Three of these hold a connector plate above a robot forearm's cast floor, so that the cover between them can be lifted off on its own.

- Floor to underside of plate: 175 mm.
- The floor has 4.5 mm holes reached from below; the plate, 2 mm thick, has 4.5 mm holes reached from above.
- Positions from the elbow axis: (-13.8, ±33.3) and (38, -27).
- Motors and brackets leave a radius of 9 mm free round each position. At the top there is less: the cover's opening leaves 6.5 mm round the first two, and a socket under the plate leaves 7.5 mm round the third.
- A cable conduit on the plate drags it sideways with up to 50 N in fast moves. The plate has only 0.5 mm of air to the cover around it.
- 180 a year, inside a closed housing.

The 0.5 mm gap sets the stiffness. Each pillar takes about 17 N. With a 12 mm diameter in 6061-T6 it gives 17 x 175³/(12 x 69,000 x 1,018) = 0.11 mm with both ends held upright. If the thin plate lets the upper end tilt, it gives four times as much, 0.43 mm, which is still inside the gap if the plate starts central. M4 screws in 4.5 mm holes have 0.25 mm of play each way at either end of a pillar, so the plate can stand up to 0.5 mm off. Tighten the upper screws last, with the cover on and the plate centred in its opening. Stress at the foot is then about 18 MPa.

Twelve millimetres also clears the cover's opening by 0.5 mm, as the plate does, so the pillar can't be made thicker at the top. It gives each M4 screw a broad shoulder to clamp against.

The pillar is bright bar, faced to 175 mm and tapped M4 x 10 deep at both ends, with 0.5 mm chamfers. The bar's surface needs no turning. Facing sets the length, and equal lengths keep the plate level. Both ends are the same, so it can go in either way up.

The part in OpenSCAD (millimetres):

```openscad
// Top pillar.

$fn = 96;

PITCH = 0.7;  // M4
DRILL_POINT = 118;
LEAD_IN = 0.5;
CHASSIS_FLOOR = 10;
COVER_H = 187;
TOP_PLATE_T = 2;
PILLAR_D = 12;
TOP_PILLAR_L = COVER_H - TOP_PLATE_T - CHASSIS_FLOOR;
eps = 0.01;

// A blind hole down from the origin: the thread at its major diameter, then the drill's point.
module tapped(m, depth, pitch) {
    d = m - pitch;
    drill_depth = depth + 3 * pitch;
    point = d / 2 / tan(DRILL_POINT / 2);
    rotate_extrude()
        polygon([
            [0, eps],
            [0, -drill_depth - point],
            [d / 2, -drill_depth],
            [d / 2, -depth],
            [m / 2, -depth],
            [m / 2, eps]
        ]);
}

module pillar_holes(length, m) {
    translate([0, 0, length]) tapped(m, 2.5 * m, PITCH);
    mirror([0, 0, 1]) tapped(m, 2.5 * m, PITCH);
}

module pillar(d, length, m) {
    difference() {
        rotate_extrude()
            polygon([
                [0, 0],
                [(d - 1) / 2, 0],
                [d / 2, LEAD_IN],
                [d / 2, length - LEAD_IN],
                [(d - 1) / 2, length],
                [0, length]
            ]);
        pillar_holes(length, m);
    }
}

pillar(PILLAR_D, TOP_PILLAR_L, 4);
```
